- Holds a connector box and a cable conduit at the side of a robot's wrist.
- Datum: the wrist pivot; x is positive toward the robot's base, y upward. Everything lies against one flat vertical plane.
- The wrist offers a pad with two M8 threads at (-128, -82) and (-162, -88) mm.
- The box is 110 x 96 mm and centred at (-255, -62). It takes two M6 screws at (-290, -62) and (-220, -62), driven from outside.
- The conduit clamp takes two M6 screws at (-78, -38) and (-78, -86), also from outside.
- Box and hose together weigh about 2 kg and see up to 3 g in any direction.
- Dust and knocks from bags; the back can't be reached once it is mounted.
- Yearly need: 200.

All the fixing points lie in one plane, so a flat plate does the job without a bend. It is laser-cut from 6.35 mm S235, tapped and powder coated black.

The thickness comes from the threads. Nobody can hold a nut behind the plate, so the four M6 holes are tapped in it, and 6.35 mm gives a full screw diameter of thread. The two holes for the wrist's M8 screws are plain, 9 mm.

Strength is no issue. The box hangs 93 mm beyond the nearer M8 screw: 2 kg x 3 g x 0.093 m = 5.5 N m. Across the plate at that hole, about 71 mm of metal remains, which gives some 12 MPa.

The outline spans 262 x 104 mm and backs the whole box. Its outer corners have radii of 10 and 20 mm, so there is no sharp point to catch a sleeve or a bag.

The part in build123d (millimetres):

```python
"""Wrist bracket."""

import math
from collections import namedtuple
from build123d import *

LEAD = 0.8
PITCH = {3: 0.5, 4: 0.7, 5: 0.8, 6: 1, 8: 1.25, 10: 1.5, 12: 1.75, 16: 2, 20: 2.5}
CLEAR = {3: 3.4, 4: 4.5, 5: 5.5, 6: 6.6, 8: 9, 10: 11, 12: 13.5, 16: 17.5, 20: 22}
CONE_HEAD = 2.24
CLAMP_PITCH = 48
BRACKET_T, BRACKET_SCREWS, WRIST_CLAMP = 6.35, [(-128, -82), (-162, -88)], (-78, -62)
BOX_SCREWS = [(-290, -62), (-220, -62)]


def joined(runs):
    """A face from corner points and three-point arcs, with straight lines between them."""
    edges = []
    for run, after in zip(runs, runs[1:] + runs[:1]):
        if len(run) == 3:
            edges.append(Edge.make_three_point_arc(*run))
        if (after[0] - run[-1]).length > 1e-6:
            edges.append(Edge.make_line(run[-1], after[0]))
    face = Face(Wire(edges))
    return face if face.normal_at().Z > 0 else joined([run[::-1] for run in runs[::-1]])


def outline(*corners):
    """A face through corners (x, y) or (x, y, radius)."""
    points, runs = [Vector(c[0], c[1]) for c in corners], []
    for k, (p, corner) in enumerate(zip(points, corners)):
        r = corner[2] if len(corner) > 2 else 0
        a, b = (points[k - 1] - p).normalized(), (points[(k + 1) % len(points)] - p).normalized()
        half = math.radians(a.get_angle(b)) / 2
        runs.append([p + a * (r / math.tan(half)), p + (a + b).normalized() * (r / math.sin(half) - r), p + b * (r / math.tan(half))] if r else [p])
    return joined(runs)


def disc(d, at=(0, 0)):
    return Face(Wire.make_circle(d / 2, Plane((*at, 0))))


def spun(*corners):
    """A solid of revolution about Z from corners (radius, z) or (radius, z, fillet)."""
    return Solid.revolve(Plane.XZ * outline(*corners), 360, Axis.Z)


Bore = namedtuple("Bore", "kind at way d depth lead", defaults=(LEAD,))


def bores(kind, points, z, way, d, depth):
    """Holes along Z from the level z; way is 1 or -1."""
    return [Bore(kind, (*p, z), (0, 0, way), d, depth) for p in points]


def pilot_depth(hole):
    return hole.depth + 3 * PITCH[hole.d]


def cutter(hole):
    r = hole.d / 2
    line = [(r, 0), (r, hole.depth), (0, hole.depth)]
    if hole.kind == "tap":
        core = r - PITCH[hole.d] / 2
        line[2:] = [(core, hole.depth), (core, pilot_depth(hole)), (0, pilot_depth(hole))]
    elif hole.kind == "cone":
        head, r = CONE_HEAD * r, CLEAR[hole.d] / 2
        line = [(head, 0), (r, head - r), (r, hole.depth), (0, hole.depth)]
    elif hole.kind != "drill" and hole.d > 24:
        line[:1] = [(r + hole.lead, 0), (r, hole.lead)]
    return Plane(hole.at, z_dir=hole.way).location * spun((0, 0), *line)


def drill(holes):
    """Cuts holes from the part that is being built, the large ones first."""
    for d in sorted({h.d for h in holes}, reverse=True):
        add([cutter(h) for h in holes if h.d == d], mode=Mode.SUBTRACT)


def clamp_screws(at):
    return [(at[0], at[1] + side * CLAMP_PITCH / 2) for side in (-1, 1)]


Plate = namedtuple("Plate", "face t cut holes", defaults=((), ()))


def through(points, size):
    return [disc(CLEAR[size], p) for p in points]


WRIST_BRACKET = Plate(outline((-50, -26, 10), (-105, -26, 10), (-140, -48, 20), (-200, -10, 20), (-312, -10, 10), (-312, -114, 10), (-110, -114, 20), (-50, -98, 10)), BRACKET_T,
                      through(BRACKET_SCREWS, 8), bores("tap", clamp_screws(WRIST_CLAMP) + BOX_SCREWS, 0, 1, 6, BRACKET_T))
shape = WRIST_BRACKET

with BuildPart() as piece:
    with BuildSketch():
        add(shape.face)
        if shape.cut:
            add(shape.cut, mode=Mode.SUBTRACT)
    extrude(amount=shape.t)
    drill(shape.holes)

result = piece.part
```
